A chromed 25.4 mm piston rod slides through this bearing at up to 500 mm/s, over 356 mm, on air without oil at 5 to 60 °C. Taking the cylinder cover's outer face as datum, the bearing is held in a 29 mm bore that runs 11 mm inward; in front of the face it must also centre a gland with a 31.75 mm bore, whose rod seal begins 14.3 mm out. With the rod fully extended, a stray side force at its tip and the rod's own weight load the bearing with about 240 N. Production is 5,000 a year.

Sliding on hard chrome calls for a bearing metal, so the bushing is turned from cast phosphor bronze tube. Bronze does not run dry for long, so it is greased at assembly. Seat, nose and bore are cut in one chucking, which keeps the gland concentric with the rod.

The seat is 29.08 mm across, 0.08 mm tight in the cover, and 11 mm long. The bore is made 25.47 mm; pressing closes the seated length by about 0.05 mm and leaves 0.02 mm there for the rod. The nose is 31.7 mm across, a slip fit in the gland, and its step stops the bushing against the cover. At 13.8 mm long it ends 0.5 mm short of the seal. The nose is not squeezed and keeps 0.07 mm round the rod, so only the seat is counted on to carry it: less its chamfer, 240/(25.4 × 10.5) = 0.90 MPa, still little for greased bronze. Chamfers of 0.5 mm lead in the press fit, the gland and the rod.

The part in CadQuery (millimetres):

```python
"""Bushing. Pressed into the cover up to its nose, which centres the gland.

The nose's outer end is z = 0 and Z points into the cylinder; the cover's outer face is at z = 13.8.
"""

import cadquery as cq

INCH = 25.4
ROD_SIZE = 1 * INCH
LEAD = 0.5  # lead-in chamfer
FRONT_FLOOR = 11
BUSH_SEAT = 29
BUSH_PRESS, BUSH_SLIP = 0.08, 0.05
BUSH_BORE = ROD_SIZE + 0.07  # pressing closes it by 0.05
BUSH_NOSE_L = 13.8
BUSH_L = BUSH_NOSE_L + FRONT_FLOOR
SEAL_BORE = 1.25 * INCH

nose, seat = SEAL_BORE - BUSH_SLIP, BUSH_SEAT + BUSH_PRESS
result = (
    cq.Workplane("XY")
    .circle(nose / 2)
    .circle(BUSH_BORE / 2)
    .extrude(BUSH_NOSE_L)
    .union(
        cq.Workplane("XY", origin=(0, 0, BUSH_NOSE_L))
        .circle(seat / 2)
        .circle(BUSH_BORE / 2)
        .extrude(FRONT_FLOOR)
    )
    .faces("<Z or >Z")
    .edges()
    .chamfer(LEAD)
)
```
